At the front of the toy robot's launcher arm sits a round collar, amber and see-through, that carries the muzzle ring. Sizes are along the forearm's axis, from the elbow, and as diameters.

The forearm's two shells close round the collar from above and below. Between 100.6 and 102.5 mm they form a groove about 50 mm across. Behind it the opening is 45 mm, in front 47.6. The muzzle ring comes from the front: a spigot of 36.8 mm that reaches back to 113.8, and a shoulder of 39.2 that has to seat at 116.5. It is glued to the collar. Five dart tubes turn inside, sweep up to 30 mm and stand out in front.

It has to survive the knocks when the robot falls forward. 60,000 a year.

It must be transparent and take knocks. Polycarbonate does both; clear polystyrene would crack.

The shells close round the collar anyway, so a flange is enough to hold it: 48.8 mm across and 1.3 mm thick, trapped in the 1.9 mm groove. The collar needs no screw or glue to stay in the arm. Ahead of the flange the barrel is 47.3 mm, which leaves 0.15 mm all round in the shells' mouth.

From there the collar narrows forwards, outside and inside. One half of the mould forms the outside, the other the bore, and they part at the flange without slides. A small step at 112.5 mm breaks up the outline.

At the front the wall turns in to a lip 1.5 mm thick with a 37 mm bore. The ring's spigot fits in it with a little room for the glue that holds it, and its shoulder seats on the front face at 116.5 mm. The bore is well clear of the turning tubes.

The model, in build123d:

```python
"""Muzzle collar."""

import math
from build123d import *

COLLAR = [(24.4, 101), (24.4, 102.3), (23.65, 102.4), (23.55, 108, 20), (22.9, 112.4), (22.3, 112.5), (21.8, 116.5, 3), (18.5, 116.5), (18.5, 115),
          (20.3, 115), (22.2, 108, 18), (22.3, 101)]


def outline(corners, at, high=0):
    """A closed wire through corners (x, y), or (x, y, radius) where one is rounded."""
    ring, runs = [Vector(c[0], c[1], high) for c in corners], []
    for corner, a, b, c in zip(corners, ring[-1:] + ring, ring, ring[1:] + ring[:1]):
        u, v = (a - b).normalized(), (c - b).normalized()
        half, r = math.radians(u.get_angle(v)) / 2, corner[2] if len(corner) > 2 else 0
        reach = min(r / math.tan(half), 0.49 * (a - b).length, 0.49 * (c - b).length)
        runs.append([b + u * reach, b + (u + v).normalized() * reach * (1 - math.sin(half)) / math.cos(half), b + v * reach] if r else [b])
    edges = []
    for run, after in zip(runs, runs[1:] + runs[:1]):
        edges += [Edge.make_three_point_arc(*run)] if len(run) > 1 else []
        edges.append(Edge.make_line(run[-1], after[0]))
    return at * Wire(edges)


def turned(profile, origin=(0, 0, 0), axis=(0, 0, 1), seam=None):
    """A solid of revolution from corners (radius, height)."""
    seam = Vector(seam) if seam else Plane(origin, z_dir=axis).x_dir
    return Solid.revolve(Face(outline(profile, Plane(origin, seam, seam.cross(Vector(axis))))), 360, Axis(origin, axis))


profile = COLLAR

with BuildPart() as part:
    add(turned(profile))

result = part.part
```
